- The hollow motor shaft in a robot's wrist joint. It drives a strain wave gear and carries a brake.
- A Ø12 cable tube runs through it at a different speed and must not touch.
- Datum: gear-side face of the front bearing; plus is toward the brake.
- Bearings: two of 17 × 26 × 5, at 0 to 5 mm and 21 to 26 mm, inner shoulders up to Ø19.9.
- Gear hub: 16 mm bore, −13 to −6 mm, pressed on and kept by a DIN 471 circlip. Screw heads begin at −18 mm.
- Shaft seal for Ø17 at −4.5 to −1.5 mm.
- Magnet ring: 21 mm bore, 9 to 17 mm, bonded, put on from the brake's end.
- Brake hub: 16 mm bore from 27.5 mm on, pressed; a bearing inside it starts at 33.7 mm.
- Up to 3,800 rpm and 0.4 Nm. 300 a year.

Torque hardly matters here: 0.4 Nm stresses the thinnest part that carries it by about 1 MPa. What counts is a wide bore, true seats and a surface that a seal can run on. I turn the shaft from tempered 42CrMo4 bar and grind its seats for bearings, seal and hubs in one holding, so they share an axis. Tempered bar alone is too soft for the seal, though: it has 30 to 38 HRC, and a lip at 3.4 m/s wants 45. So I have the shaft nitrided 0.3 mm deep between turning and grinding. Grinding then takes only 0.05 mm a side, and the seats keep at least 500 HV (49 HRC).

The bore is 13 mm, which leaves 0.5 mm all round the cable tube. The diameters rise to the middle, so everything slides on from its own end: 16.05 mm for the pressed hubs, 17.012 mm for bearings and seal, 19.5 mm shoulders just under the bearings' limit, and 20.94 mm for the magnets. A 24 mm collar stops the magnet ring.

The circlip's groove leaves a wall of only 1.1 mm, of which 0.5 mm stays tough between the nitrided skins. It lies beyond the gear hub, where no torque passes. The shaft is 50 mm long and ends 1.5 mm short of the screw heads on one side and 0.2 mm short of the small bearing on the other.

The model, in CadQuery:

```python
"""Small rotor shaft. z runs toward the brake; the front bearing's gear-side face, the brief's datum, lies at z = 41."""

import cadquery as cq

BOND = 0.06  # play of a bonded seat
HUB_PRESS = 0.05  # of a steel hub, bored H6, on a ground shaft
SEAT = 0.012  # top of k6 at 17 mm, under a bearing's inner ring
LEAD = 0.5  # lead-in chamfer

spline, hub_shift = (30, 37), 2
support, shield = (46, 64), 4.5
stator, rotor_bore = (50, 58), 21
ball = (17, 26, 5, 19.9)
balls, nose_d, shaft_bore = (41, 62), 16, 13  # bearings 6803
circlip = (15.2, 1)  # DIN 471 16
BRAKE_HUB = 11  # the hub's length
shield_top = support[1] + shield
wave_hub = tuple(z - hub_shift for z in spline)
hub_top = shield_top + BRAKE_HUB
shaft_end = hub_top - 5
SHAFT_TIP = 3.5


def half_section(points):
    """The profile of a turned piece, through corners (diameter, z) or (diameter, z, chamfer)."""
    corners, plain = [], [cq.Vector(p[0] / 2, p[1]) for p in points]
    for k, (p, here) in enumerate(zip(points, plain)):
        sides = (plain[k - 1], plain[(k + 1) % len(plain)])
        corners += [here + (side - here).normalized() * p[2] for side in sides] if len(p) > 2 else [here]
    return cq.Workplane("XZ").polyline([(c.x, c.y) for c in corners]).close()


bore, _, width, shoulder = ball
(front, rear), (z0, z1), (hub_0, hub_1) = balls, stator, wave_hub
nose, seat, collar, magnet = nose_d + HUB_PRESS, bore + SEAT, shoulder - 0.4, rotor_bore - BOND
groove, tip = hub_0 - circlip[1] - 0.1, hub_0 - SHAFT_TIP
# 42CrMo4, nitrided 0.3 deep between turning and grinding: the seal runs on the front bearing's seat
result = half_section([
    (shaft_bore, tip), (nose, tip, LEAD), (nose, groove), (circlip[0], groove), (circlip[0], hub_0), (nose, hub_0), (nose, hub_1),
    (seat, hub_1, 0.2), (seat, front + width),
    (collar, front + width), (collar, z0 - 2), (rotor_bore + 3, z0 - 2), (rotor_bore + 3, z0), (magnet, z0), (magnet, z1, LEAD),
    (collar, z1), (collar, rear), (seat, rear), (seat, shield_top, 0.2), (nose, shield_top), (nose, shaft_end, 0.3), (shaft_bore, shaft_end),
]).revolve(360, (0, 0, 0), (0, 1, 0))
```
